- What it does: closes the sight opening at the back of a burette's housing, so that light falls through the glass cylinder and the user sees piston and bubbles.
- Reference: cylinder axis, and the opening's centre.
- Housing rebate: 28.2 wide, 37.2 high, corners about 3 mm radius, 1.2 mm deep. The clear opening inside it is 25.6 × 34.6 mm.
- The housing's outer surface is curved, about 30 mm behind the axis. The outside should run on flush.
- Catch ribs inside the housing: 10 mm wide, above and below the opening. They face it 17.4 mm from its centre and end 22.5 mm behind the axis.
- It goes in from outside and must stay in when wiped or pressed with a thumb.
- Contact: splashes of alcohol and of acids and bases up to 1 mol/L, 15 to 40 C.
- Volume: 10,000 yearly.

A clear plastic that alcohol does not craze is the first need, since the clips stay close to a wet, wiped surface. Acrylic would be at risk there. PMP is clear and resists dilute acids and bases as well.

The pane is 28 × 37 mm and 1.2 mm thick, which fills the rebate with 0.1 mm of gap all round. Both its faces follow the housing's curve, so there is no edge to catch a cloth.

Two clips, 6 mm wide, reach inward at top and bottom and hook behind the ribs. Each barb overlaps its rib by about 0.5 mm. Going in, it must first pass the edge of the clear opening, 17.3 mm from the centre, which it overlaps by 0.6 mm. The shorter clip, 1.3 mm thick and 6.5 mm long, bends that far: 1.5 × 1.3 × 0.6/6.5² = 2.8 % strain. The window therefore needs no glue, which could smear the view.

It is injection moulded in a polished cavity. Slides form the barbs, and a small flat on the pane beside each one lets the slide draw out.

CAD program (FreeCAD, mm):

```python
"""Rear window. Z is the cylinder axis and +Y the back; the opening's centre is at z = 65.5."""

import FreeCAD as App
import Part
from FreeCAD import Vector
from math import radians, tan

SEAM = 7
WALL, TOP = 2.4, 203
# height, half width, back
SHELL = [(-3, 26.3, 26.8), (21, 28.5, 28.5), (44, 30.3, 29.5), (67, 31.4, 30.2), (90, 32.1, 30.5),
         (113, 32.6, 30.5), (136, 33, 30.4), (158, 33.5, 30), (180, 33.9, 29.4), (TOP, 34, 28.4)]
ROOF = 2  # fall of the top, to the back
w, h, middle, catch = 28, 37, 65.5, 22.5  # width, height, middle, where the clips catch


def slab(x, y, z):
    """A box between three pairs of limits."""
    low, high = zip(*map(sorted, (x, y, z)))
    return Part.makeBox(*(b - a for a, b in zip(low, high)), Vector(*low))


def across(points, x0, x1):
    """The (y, z) outline, drawn out from x0 to x1."""
    corners = [Vector(x0, y, z) for y, z in points]
    return Part.Face(Part.makePolygon(corners + corners[:1])).extrude(Vector(x1 - x0, 0, 0))


def seam_y(h):
    return SEAM - max(60 - h, 0) ** 2 / 720


def skin(wall):
    """The rear half of the housing, wall inside its surface, running 1 past the seam."""
    wires = []
    k = 0.6
    for h, half, back in SHELL:
        y0, fall = seam_y(h) - 1, tan(radians(ROOF)) * (max(h, 0) / TOP) ** 2
        w, d = half - wall, back - y0 - wall

        def spot(u, v):
            return Vector(u, y0 + v, h - wall * (h == TOP) - fall * (v - 1))

        edges = []
        for s in (1, -1):
            arc = Part.BezierCurve()
            arc.setPoles([spot(s * w, 0), spot(s * (w - 0.025 * k * d), k * d), spot(s * k * w, d), spot(0, d)])
            edges.append(arc.toShape())
        edges.append(Part.LineSegment(spot(-w, 0), spot(w, 0)).toShape())
        wires.append(Part.Wire(edges))
    return Part.makeLoft(wires, True, False, False, 8)


def pane_outline():
    """The window's outline, drawn out through the skin."""
    block = slab((-w / 2, w / 2), (15, 50), (middle - h / 2, middle + h / 2))
    corners = [e for e in block.Edges if e.BoundBox.YLength > 30]
    return block.makeFillet(3, corners)


def clip_room(inside, s):
    """The room over the barb of a window's lower (-1) or upper (1) clip; it leaves a flat land on the pane."""
    edge = middle + s * h / 2
    strip = inside.common(slab((-3, 3), (0, 60), (edge - s * 1.6, edge)))
    land = max(v.Y for v in strip.Vertexes) + 0.05
    return slab((-3, 3), (catch - 0.65, land), (edge - s * 1.6, edge + s * 30))


inside = skin(WALL / 2)
clip_skin = skin(WALL * 0.2)
part = pane_outline().common(skin(0)).cut(inside)
for s in (-1, 1):
    part = part.cut(clip_room(inside, s))  # clips
    edge = middle + s * (h / 2 - 1.3)
    clip = [(-27.5, 0), (-0.15, 0), (0.5, 0.7), (0.8, 0.7), (2.2, -0.2), (2.2, -1.1), (-27.5, -2.1)]
    part = part.fuse(across([(catch - u, edge + s * v) for u, v in clip], -3, 3).common(clip_skin))

result = part.removeSplitter()
Part.show(result)
```
